A player sets a metronome's tempo by sliding this weight along the pendulum rod and reading its top edge against a scale. The rod is 3 mm wide and 1 mm thick. The weight must come to 4.2 g: at the slowest tempo, with the top edge 66 mm above the pivot, the pendulum has only about 26 g mm in hand before it turns top-heavy. At the lowest stop the edge is 31 mm up, and a fixed bridge reaches 13.1 mm. A 0.2 mm leaf spring, 10 × 4.5 mm with 1.6 mm holes 5.4 mm apart, is centred 12 mm below the edge and 0.15 mm behind the rod. Slid right up, the weight must take a fixed tapered nose from behind, 2.7 mm wide at its mouth and 1.1 mm deep. A plate lies 5.9 mm behind the rod. Number a year: 50,000.

Mass and grip in a small space call for zinc, die-cast and chromed. The weight is 13 mm wide, 17.5 mm high and 4 mm thick, 0.4 mm short of the bridge at its lowest. It narrows to 6 mm at the bottom, while the straight top edge is the pointer.

A channel 3.2 mm wide and 1.6 mm deep runs the full height of the back. It guides the rod, and its open top takes the parking nose.

Two pockets, 3 mm deep, trim the mass. Without them the weight would be about 0.75 g heavier, some 61 mm above the pivot at the slowest tempo: 46 g mm more, and the pendulum would fall over. They sit in the upper half beside the channel, with about 1 mm of wall.

The leaf lies in a shallow seat on two cast 1.5 mm pegs, whose ends are spun over it. All hollows open to the back, so the die has no slides.

The model, in OpenSCAD:

```openscad
/* Sliding weight. The origin is at the middle of its top edge, level with the rod's front face; y points up the rod, z forward. */

$fn = 96;

eps = 0.01;

DRAFT = 1;
CAST_DRAFT = 1.5;
MOULDED_PLAY = 0.2;
ROD_T = 1;
CHANNEL_W = 3.2;
// width and height of a spun head, in diameters of its peg
PEG_SPREAD = 1.35;
PEG_HEAD = 0.3;
WEIGHT_W = 13;
WEIGHT_H = 17.5;
WEIGHT_T = 4;
WEIGHT_NOSE_W = 6;
WEIGHT_NOSE_H = 4.3;
WEIGHT_FRONT = 2.4;
WEIGHT_EDGE_R = 0.3;
POCKET_W = 2.8;
POCKET_H = 7.5;
POCKET_R = 0.8;
POCKET_AT = 4.8;
POCKET_PITCH = 8.2;
POCKET_DEPTH = 3;
LEAF_T = 0.2;
LEAF_W = 10;
LEAF_BAR_H = 4.5;
LEAF_BAR_R = 2;
LEAF_AT = 12;
LEAF_GAP = 0.15;
LEAF_PEG_D = 1.5;
LEAF_PEG_PITCH = 5.4;

staked = true;

back = WEIGHT_FRONT - WEIGHT_T;
seat = -ROD_T - LEAF_GAP;

module rounded_rect(w, h, r) {
    offset(r = r) square([w - 2 * r, h - 2 * r], center = true);
}

// A convex outline raised with draft; r rounds its sides and top edges.
module drafted(h, draft, r = 0) {
    inset = (h - r) * tan(draft) + r / cos(draft);
    steps = r > 0 ? 24 : 0;
    hull() {
        linear_extrude(eps) offset(r = r) offset(delta = -r) children();
        for (i = [0 : steps]) {
            a = 90 - (steps > 0 ? i * (90 - draft) / steps : 0);
            translate([0, 0, h - r + r * sin(a) - eps])
                linear_extrude(eps)
                    offset(r = r * cos(a)) offset(delta = -inset) children();
        }
    }
}

// A cast peg that points to -z, with its head or with the metal for it.
module peg(d, grip, staked) {
    length = staked ? grip + eps : grip + PEG_HEAD * d * pow(PEG_SPREAD, 2);
    mirror([0, 0, 1]) {
        translate([0, 0, -eps])
            cylinder(h = length + eps, r1 = d / 2, r2 = d / 2 - length * tan(DRAFT));
        if (staked)
            translate([0, 0, grip]) cylinder(h = PEG_HEAD * d, d = PEG_SPREAD * d);
    }
}

module weight_block() {
    side = [
        [WEIGHT_NOSE_W / 2, -WEIGHT_H],
        [WEIGHT_W / 2, WEIGHT_NOSE_H - WEIGHT_H],
        [WEIGHT_W / 2, 0]
    ];
    translate([0, 0, back])
        drafted(WEIGHT_T, CAST_DRAFT, WEIGHT_EDGE_R)
            polygon(concat(side, [for (i = [2 : -1 : 0]) [-side[i][0], side[i][1]]]));
}

// they trim the mass to the scale
module pockets() {
    for (x = [-POCKET_PITCH / 2, POCKET_PITCH / 2])
        translate([x, -POCKET_AT, back - eps])
            drafted(POCKET_DEPTH + eps, 2 * CAST_DRAFT, WEIGHT_EDGE_R)
                rounded_rect(POCKET_W, POCKET_H, POCKET_R);
}

// seat of the leaf, drawn at its wide end on the back
seat_play = MOULDED_PLAY + (seat - back) * tan(CAST_DRAFT);
module leaf_seat() {
    translate([0, -LEAF_AT, back - eps])
        drafted(seat - back + eps, CAST_DRAFT)
            rounded_rect(LEAF_W + 2 * seat_play, LEAF_BAR_H + 2 * seat_play, LEAF_BAR_R + seat_play);
}

channel_flare = -back * tan(CAST_DRAFT);
module channel() {
    translate([0, 0, back - eps])
        drafted(-back + eps, CAST_DRAFT)
            square([CHANNEL_W + 2 * channel_flare, 3 * WEIGHT_H], center = true);
}

module weight() {
    difference() {
        weight_block();
        pockets();
        leaf_seat();
        channel();
    }
    for (x = [-LEAF_PEG_PITCH / 2, LEAF_PEG_PITCH / 2])
        translate([x, -LEAF_AT, seat]) peg(LEAF_PEG_D, LEAF_T, staked);
}

weight();
```
